- Separates two aluminium bodies of a welding machine's arm, so that stray welding current can't reach the bearings below, and centres one on the other.
- Datum: the lower body's top face, 95 mm in diameter, with a 46 mm bore.
- The upper body's flat underside has a recess 60 mm in diameter and 4 mm deep on the same axis.
- Four M6 screws clamp the two together at 35 mm by 17 mm either side of the axis. The screws are at the lower body's potential, and bushes in the upper body insulate them from it.
- A 20 mm axle end stands in the bore, up to the datum face. Its nut, 35 mm across corners, ends 3 mm below that face.
- Load: 95 N m of tilting, plus about 5 kN of clamping force from each screw.
- Warm, dusty workshop. 100 a year.

The piece must insulate and still stay stiff under clamped screws. Phenolic laminate does both, and turns cleanly in one setting for the diameters that have to be concentric.

A 2 mm disc, 95 mm across, covers the whole joint face. At 5 kN a screw, the ring outside the recess sees about 20 000 / 4000 = 5 N/mm², so the joint won't creep loose as a soft plastic would.

Two spigots do the centring, each with 0.05 mm of clearance. The lower one is 2 mm long, which keeps it 1 mm above the axle's nut. The upper one is 3 mm long in a 4 mm recess, so the flat faces meet first.

The 40 mm bore leaves 10 mm round the axle. Four 6.6 mm holes pass the screws, which touch nothing live here; their insulation from the upper body belongs to that body's own bushes.

CAD program (build123d, mm):

```python
"""Swivel insulator."""

from dataclasses import dataclass
from build123d import *

PITCH = {2.5: 0.45, 3: 0.5, 4: 0.7, 5: 0.8, 6: 1.0, 8: 1.25, 10: 1.5}
TAP_DRILL = {2.5: 2.05, 3: 2.5, 4: 3.3, 5: 4.2, 6: 5.0, 8: 6.8, 10: 8.5}
CLEARANCE = {2.5: 2.9, 3: 3.4, 4: 4.5, 5: 5.5, 6: 6.6, 8: 9.0}
COUNTERBORE = {4: 8.0, 5: 10.0, 6: 11.0}
SUNK_HEAD = 2.24  # ISO 10642: head over thread
LEAD_IN = 0.5
RUN = 0.05  # running clearance
SWIVEL_D = 95
SWIVEL_NECK, SWIVEL_SPIGOT, SPIGOT_H = 46, 60, 3
INSULATOR_T, INSULATOR_BORE = 2, 40
CARRIER_BOLTS = [(sx * 35, sy * 17) for sx in (-1, 1) for sy in (-1, 1)]
WAYS = {"+X": (1, 0, 0), "-X": (-1, 0, 0), "+Y": (0, 1, 0), "-Y": (0, -1, 0), "+Z": (0, 0, 1), "-Z": (0, 0, -1)}


@dataclass(frozen=True)
class Holes:
    """Like holes in one face: drilled, tapped, reamed, bored, counterbored or countersunk. d is the screw's size where there is one."""

    kind: str
    way: object
    spots: list
    d: float
    depth: float
    through: bool = False
    sink: float = 0

    @property
    def out(self):
        return Vector(WAYS.get(self.way, self.way))

    @property
    def pilot_depth(self):
        return self.depth + 2 * PITCH[self.d]

    def places(self, lift=0):
        return [Plane(Vector(spot) + self.out * lift, z_dir=self.out).location for spot in self.spots]

    def threads(self):
        return [{"male": False, "d": self.d, "pitch": PITCH[self.d], "from": list(spot), "to": list(Vector(spot) - self.out * self.depth)} for spot in self.spots]

    def outline(self):
        r, z = self.d / 2, -self.depth
        if self.kind == "tapped" and not self.through:
            core = TAP_DRILL[self.d] / 2
            return [(0, 0), (r, 0), (r, z), (core, z), (core, -self.pilot_depth), (0, -self.pilot_depth - 0.6 * core)]
        if self.kind in ("reamed", "bored"):
            return [(0, 0), (r + LEAD_IN, 0), (r, -LEAD_IN), (r, z), (0, z)]
        if self.kind == "counterbored":
            wide, r = COUNTERBORE[self.d] / 2, CLEARANCE[self.d] / 2
            return [(0, 0), (wide, 0), (wide, -self.sink), (r, -self.sink), (r, z), (0, z)]
        if self.kind == "countersunk":
            wide, r = SUNK_HEAD * r, CLEARANCE[self.d] / 2
            return [(0, 0), (wide, 0), (r, r - wide), (r, z), (0, z)]
        return [(0, 0), (r, 0), (r, z), (0, z if self.through else z - 0.6 * r)]


def half_section(points, plane=Plane.XZ):
    with BuildSketch(plane) as sketch:
        with BuildLine():
            Polyline(*points, close=True)
        make_face()
    return sketch.sketch


def turn(points, mode=Mode.ADD):
    """Revolves (radius, z) points about Z."""
    revolve(half_section(points), Axis.Z, mode=mode)


def drill(*groups):
    for holes in groups:
        tool = Solid.revolve(half_section(holes.outline()).face(), 360, Axis.Z)
        add([place * tool for place in holes.places()], mode=Mode.SUBTRACT)


def rod_outline(d, z0, z1, edge=LEAD_IN):
    return [(d / 2 - edge, z0), (d / 2, z0 + edge), (d / 2, z1 - edge), (d / 2 - edge, z1)]


def solid_of(outside, inside=None):
    """The half section between an outside and an inside line, both listed upward."""
    return outside + (inside or [(0, outside[0][1]), (0, outside[-1][1])])[::-1]


INSULATOR_OUTSIDE = [*rod_outline(SWIVEL_NECK - RUN, -INSULATOR_T, 0)[:2], ((SWIVEL_NECK - RUN) / 2, 0), *rod_outline(SWIVEL_D, 0, INSULATOR_T, 0.3),
                     ((SWIVEL_SPIGOT - RUN) / 2, INSULATOR_T), *rod_outline(SWIVEL_SPIGOT - RUN, INSULATOR_T, INSULATOR_T + SPIGOT_H)[2:]]
INSULATOR_INSIDE = [(INSULATOR_BORE / 2, -INSULATOR_T), (INSULATOR_BORE / 2, INSULATOR_T + SPIGOT_H)]
INSULATOR_HOLES = Holes("drilled", "+Z", [(*spot, INSULATOR_T) for spot in CARRIER_BOLTS], CLEARANCE[6], INSULATOR_T, True)

with BuildPart() as part:
    turn(solid_of(INSULATOR_OUTSIDE, INSULATOR_INSIDE))
    drill(INSULATOR_HOLES)

result = part.part
```
